A pallet truck's fork carriage is pushed up by one upright hydraulic plunger. This part passes the push into the carriage. Datum: the plunger's axis, at the height where the push arrives.

- The plunger pushes up through a spherical washer pair, 24 mm across.
- An M12 × 50 screw comes down from above on a second pair. Each pair is 8 mm high. At least 12 mm of thread must engage in the plunger.
- Two upright steel plates of the carriage face each other, 85 mm to either side of the axis. Their front edges are 32.5 mm ahead of it.
- The carriage's steel back plate has its front face 71.5 mm behind the axis.
- A fixed wall stands 43.5 mm ahead of the axis; the carriage slides past it.
- Greatest push: 16.3 kN, when the relief valve opens.
- Dry indoor use; 300 a year.

The push has to reach three steel plates that already surround the plunger, so a flat plate welded between them is enough. It is laser-cut from S355, which welds readily to the carriage, and is coated with it.

The plate fills the 170 mm between the side plates and runs 100 mm forward from the back plate. Its front edge stays 4 mm behind theirs and 15 mm clear of the fixed wall.

Thickness follows from bending. As a simple beam on the side plates alone, it bears 16.3 kN × 170 / 4 = 693 N m. Across the hole, 86.5 mm of width at 20 mm thickness gives 5.77 cm³, so the average stress is 120 MPa. The front edge bears more than the average, while the rear weld takes a share.

With 20 mm of plate and two washer pairs, the screw keeps 50 − 36 = 14 mm of thread in the plunger. The 13.5 mm hole leaves the screw free to tilt a little with the washers.

The part in CadQuery (millimetres):

```python
"""Lift bracket, drawn where it stands in the truck with the forks down: y runs back and z up from the floor. The brief's datum lies at (0, 436.5, 490)."""

import cadquery as cq

CLEAR = {3: 3.4, 4: 4.5, 5: 5.5, 6: 6.6, 8: 9, 10: 11, 12: 13.5}  # ISO 273 medium
BULKHEAD_Y = 385
BULKHEAD_T = 8
BULKHEAD_BACK = BULKHEAD_Y + BULKHEAD_T
CHANNEL_SIZE = (87, 40)
MAST_Y = BULKHEAD_BACK + CHANNEL_SIZE[0] / 2
HEEL_Y = 516
FORK_IN = 85
PLATE_T = 8
WEB_FRONT = 404
PLATE_Y = HEEL_Y - PLATE_T
BRACKET_Z, BRACKET_T = 490, 20

bracket = (
    cq.Workplane("XY", origin=(0, 0, BRACKET_Z))
    .moveTo(0, (WEB_FRONT + 4 + PLATE_Y) / 2)
    .rect(2 * FORK_IN, PLATE_Y - (WEB_FRONT + 4))
    .moveTo(0, MAST_Y)
    .circle(CLEAR[12] / 2)
    .extrude(BRACKET_T)
)

result = bracket
```
